In a holding brake, springs press a friction disc with 262 N against a fixed plate. Please design that plate. The disc passes up to 1.85 N m into it.

Use the friction face as zero and the shaft's axis as centre. The disc's lining covers diameters 40 to 53 mm; inside it a rotating boss of 38 mm reaches right through the plate, to 5 mm ahead of the friction face. Three posts, 5 mm outside and 3.2 in the bore, end on the friction face at a radius of 29.5 mm, at 30°, 150° and 270°. An M3 screw goes through the plate and each post into the brake's body. The housing round it is bored to 74 mm. Near the top, winding leads cross 4.7 mm ahead of the friction face.

The face must be flat, since the brake opens by only 0.2 mm. Quantity: 30,000 a year.

The plate is a flat ring, blanked from DC01 steel and ground on both faces, as a 0.2 mm opening allows no warp. Its 40 mm bore backs the lining to its inner edge and clears the boss by 1 mm all round.

The outside is 68 mm. This leaves 1.1 mm of metal beyond the countersinks and 3 mm to the housing. The plate is 2.8 mm thick: a countersink for an M3 head, 6.8 mm across, is 1.7 mm deep and leaves 1.1 mm of straight hole below it. The leads stay 1.9 mm away.

Countersunk screws do two jobs here. Their cones centre the plate on the posts, though the holes are 3.4 mm, and their heads lie flush. Each post takes 1.85 / (3 × 0.0295) = 21 N from the torque. After tumbling the ring stays bare, as a coating would wear off the friction face and change the brake's torque.

The model, in build123d:

```python
"""Brake plate. z = 0 is the countersunk face; the friction face, the brief's zero, is at z = 2.8."""

import math
from build123d import *

M3_CLEAR = 3.4
BRAKE_D = 68
BRAKE_CIRCLE_R = 29.5
POST_START = 30
BRAKE_PLATE_T = 2.8
FRICTION_ID = 40
COUNTERSINK_D = 6.8


def polar(r, angle):
    return r * math.cos(math.radians(angle)), r * math.sin(math.radians(angle))


def circle_of(r, count, start=0):
    return [polar(r, start + 360 / count * k) for k in range(count)]


def level(z):
    return Plane.XY.offset(z)


def washer(outside, bore, z=0):
    with BuildSketch(level(z)) as ring:
        Circle(outside / 2)
        Circle(bore / 2, mode=Mode.SUBTRACT)
    return ring.sketch


POSTS = circle_of(BRAKE_CIRCLE_R, 3, POST_START)

with BuildPart() as plate:
    extrude(washer(BRAKE_D, FRICTION_ID), BRAKE_PLATE_T)
    with Locations(*[Location((x, y, 0), (180, 0, 0)) for x, y in POSTS]):
        CounterSinkHole(M3_CLEAR / 2, COUNTERSINK_D / 2, counter_sink_angle=90)

result = plate.part
```
